When a robotic mower scrapes along a fence, something soft should touch before its hard shell does. The shell's edge is the widest hard point, 210 mm from the centre line at y = -210, measured from the ground under the rear axle's middle, y rear and z up. Below that edge the chassis wall has a field sunk 0.9 mm, about 110 mm long and 12 mm high at the front to 21 at the rear, with its lower edge straight from (y, z) = (-310, 108) to (-199, 122), and two 5 mm holes, running straight across the mower, at (y, z) = (-280, 117) and (-225, 125.5). The wall's original outer face is at about x = 202 and 208 there, and its inner face lies 3 mm behind that. Electronics are behind the wall, so the holes must end up watertight. Contact may reach 70 N; sun, rain and frost apply. 60,000 are needed a year for the left side.

Soft TPE does both jobs here: it gives against a fence, and it seals by being squeezed. It is moulded in one piece with its pegs, so there is no glue and no screw.

The strip is about 100 mm long, 8.5 high at the front to 10 at the rear, and follows the line through the two holes. Its back lies in the sunk field, which hides the edge. The field's lower edge rises less steeply than the line through the holes: a strip that reached 5 mm under that line all along would, from y = -300 to -280, lie up to 0.9 mm below the field's edge and ride on the full wall. So the front corner of its lower edge is only 3.5 mm under the line, the rear corner 5, and the edge clears the field's by at least 0.5 mm. Its face stands 4.5 mm outside the chassis wall, about 213 mm from the centre line, so it touches some 3 mm before the shell's edge.

Each peg is 5.4 mm thick in a 5 mm hole, and that squeeze closes the hole to water. A barb on top of each peg, tapered so that it pushes in, stands about 1 mm over the hole's edge and catches 0.2 mm behind the wall. The barb is on one side only, so the soft peg can duck through. The sides of the strip slope by 4 degrees, so that it leaves its mould easily.

The part in CadQuery (millimetres):

```python
"""Side strip left."""

import math
import cadquery as cq

WALL, DRAFT = 2.8, 0.7


def lean(height, draft=DRAFT):
    return abs(height) * math.tan(math.radians(draft))


TAIL_Y = 107
FLANK = [
    (114, -394), (138, -380), (163, -360), (184, -334),
    (199, -299), (207, -255), (210, -210), (208, -174),
    (197, -147), (170, -130), (138, -115), (115, -91),
    (103, -52), (91, -6), (79, 40), (69, 78), (61, TAIL_Y),
]


def plan(z, inset):
    """The body's outline seen from above, moved inward by inset."""
    left = [(0, -412), (38, -411), (74, -406), *FLANK]
    points = [cq.Vector(-x, y, z) for x, y in left[:0:-1]] + [cq.Vector(x, y, z) for x, y in left]
    run = [0.0]
    for a, b in zip(points, points[1:]):
        run.append(run[-1] + (b - a).Length)
    line = cq.Edge.makeSpline(points, parameters=run)
    moved = [p + cq.Vector(0, 0, 1).cross(line.tangentAt(t, "parameter")) * inset for p, t in zip(points, run)]
    moved[0] = cq.Vector(moved[0].x, TAIL_Y, z)
    moved[-1] = cq.Vector(moved[-1].x, TAIL_Y, z)
    return cq.Wire.assembleEdges([cq.Edge.makeSpline(moved, parameters=run), cq.Edge.makeLine(moved[-1], moved[0])])


def hull(*levels):
    """The outline lofted straight through levels of (height, inset)."""
    return cq.Workplane(obj=cq.Solid.makeLoft([plan(*level) for level in levels], True))


def side_wall(z, depth=0.0):
    """Inset of the chassis wall's outer face, which leans in toward the ground, or of a face depth behind it."""
    return lean(225 - z) + depth


def wall_body(depth, z0=40, z1=240):
    return hull((z0, side_wall(z0, depth)), (z1, side_wall(z1, depth)))


STRIP_PEGS, PEG_X, PEG_D = [(-280, 117), (-225, 125.5)], (202, 208), 5  # y, z; x of the wall


def behind_wall(z):
    """An upright body just inside the chassis wall at that height."""
    return hull((z - 1, side_wall(z, WALL + 0.4)), (z + 40, side_wall(z, WALL + 0.4)))


def make_side_strip_left():
    (y0, z0), (y1, z1) = STRIP_PEGS
    along = lambda y, rise: (y, z0 + (y - y0) * (z1 - z0) / (y1 - y0) + rise)
    outline = [along(-303, -3.5), along(-205, -5), along(-200, 5), along(-300, 5)]  # the lower front corner is raised to clear the sunk field's edge
    strip = (
        cq.Workplane("YZ", origin=(195, 0, 0))
        .polyline(outline)
        .close()
        .offset2D(-3.5)
        .offset2D(3.5 + 0.7)  # round corners
        .extrude(20, taper=4)
        .intersect(wall_body(-4.5))
        .cut(wall_body(0.85))
    )
    for (y, z), x in zip(STRIP_PEGS, PEG_X):  # pegs with a barb on top, which are tight in their holes and seal them
        end = cq.Workplane("YZ", origin=(x - 7.5, y, z))
        peg = end.circle((PEG_D + 0.4) / 2).extrude(8.5)
        cone = (
            cq.Workplane("YZ", origin=(x - 7.5, y, z))
            .circle((PEG_D - 1) / 2)
            .workplane(offset=5.5)
            .circle((PEG_D - 1) / 2 + lean(5.5, 20))
            .loft(ruled=True)
        )
        barb = (
            cq.Workplane("XY")
            .box(6, 3, PEG_D, centered=(False, True, False))
            .translate((x - 8, y, z))
            .intersect(cone)
            .intersect(behind_wall(z))
        )
        strip = strip.union(peg.union(barb))
    return strip


result = make_side_strip_left()
```
